A germicidal tube, 16 mm thick and 288 long, has to sit in the side wall of a pass box's chamber, out of the way of a filter that is lifted past it. The filter is 450 wide and the chamber 470, so it may touch the wall until its top is in the guide above the lamp, where the walls step in by 7 mm. The wall is 1.2 thick with a cut-out of 360 x 40 for the tube's recess, between a grille 22 below the cut-out's centre and a bend in the wall 26 above it; the tube's two holders stand 29 high on the recess's floor, with M4 screws at ±166.5 from the middle and 10 mm wiring bosses at ±151.5 that reach through. Behind the wall runs a return duct under suction, the recess sees 254 nm light, alcohol and dilute peroxide, and 300 are needed a year.

The depth decides whether the filter passes. The holders are 29 high, so the recess is 30 deep, which sets them 1 behind the wall and the tube 2; the filter is longer than the cut-out and slides past. A recess 23 deep would leave the holders 6 proud of the wall and the tube 5. That is 1 behind the path of a filter in the guide, but the filter meets the lamp before its top gets there: it has 10 of play to each side, and lifted more than 4 off the middle it would strike the holders from below, and might break the tube. The deeper recess has its price: goods under the lamp get less of its direct light. The tube's axis is 10 behind the wall and the cut-out's lower edge 20 below it, so that edge hides half the tube or more from whatever lies over twice as far below it as out from the wall.

The recess is a pan of 1.2 mm stainless 304, laser-cut, folded on four sides and welded at its corners. Its flanges are welded to the back of the wall, which keeps chamber and return duct apart. Inside it measures 360 x 40, flush with the cut-out. Outside it is 42.4 high, which keeps its weld 4.8 below the bend.

Once welded in, it is polished. It can then be wiped like the rest of the chamber, and its floor throws some of the tube's rearward light back to the goods: stainless steel reflects only about a quarter at 254 nm.

The floor has two 5.4 holes for M4 clinch nuts and two of 10.4 for the bosses. What leaks round a boss is drawn out of the chamber, not into it.

CAD program (FreeCAD, mm):

```python
"""Lamp niche. The back of its floor lies on z = 0, and it opens toward -z, into the chamber."""

import FreeCAD as App
import Part
from FreeCAD import Vector

SKIN = 1.2
SEAM = 0.15  # fitting gap at a welded edge
RELIEF = 0.3  # a bend stops this short of the next one at a corner
CLINCH_D = 5.4
UV_L = 288
UV_OUT = 20
UV_SCREW = 22
UV_LEAD = 7
UV_BOSS_D = 10
UV_SPAN = UV_L + 1  # between the holders
UV_HOLDER_H, UV_PROUD, NICHE_W, NICHE_H = UV_OUT + 9, -1, 360, 40  # the holders stay 1 behind the wall, which the filter may touch on its way up to the guide
NICHE_D = UV_HOLDER_H - UV_PROUD


def rounded_block(width, length, bottom, top, radius):
    """A block centred on the z axis, its two long top edges along y rounded."""
    block = Part.makeBox(width, length, top - bottom, Vector(-width / 2, -length / 2, bottom))
    edges = [e for e in block.Edges
             if abs(e.CenterOfMass.z - top) < 1e-6 and abs(e.CenterOfMass.x) > 1e-6]
    return block.makeFillet(radius, edges)


def channel(t, width, legs, length):
    """A U channel along y with its back on z = 0 and its legs down."""
    outside = rounded_block(width, length, -legs, 0, 2 * t)
    inside = rounded_block(width - 2 * t, length, -legs, -t, t)
    return outside.cut(inside)


def pan(width, height, depth):
    """A skin with its face on z = 0 and four flanges folded back, corner to corner for welding."""
    corner = 2 * SKIN + RELIEF  # a bend relief at each corner, which the weld fills
    shapes = []
    for angle, across, along in ((0, width, height), (90, height, width)):
        pieces = [channel(SKIN, across, depth, along - 2 * corner)]
        flange = along - 2 * (SKIN + SEAM)
        for x in (-across / 2, across / 2 - SKIN):
            pieces.append(Part.makeBox(SKIN, flange, depth - corner, Vector(x, -flange / 2, -depth)))
        for piece in pieces:
            shapes.append(piece.rotated(Vector(0, 0, 0), Vector(0, 0, 1), angle))
    return shapes[0].multiFuse(shapes[1:]).removeSplitter()


# Polished, it is also the UV tube's reflector
part = pan(NICHE_W + 2 * SKIN, NICHE_H + 2 * SKIN, NICHE_D)
holes = []
for spacing, radius in ((UV_SPAN + 2 * UV_SCREW, CLINCH_D / 2),
                        (UV_SPAN + 2 * UV_LEAD, UV_BOSS_D / 2 + 0.2)):
    for x in (-spacing / 2, spacing / 2):
        holes.append(Part.makeCylinder(radius, 3 * SKIN, Vector(x, 0, -2 * SKIN)))

result = part.cut(holes)
Part.show(result)
```
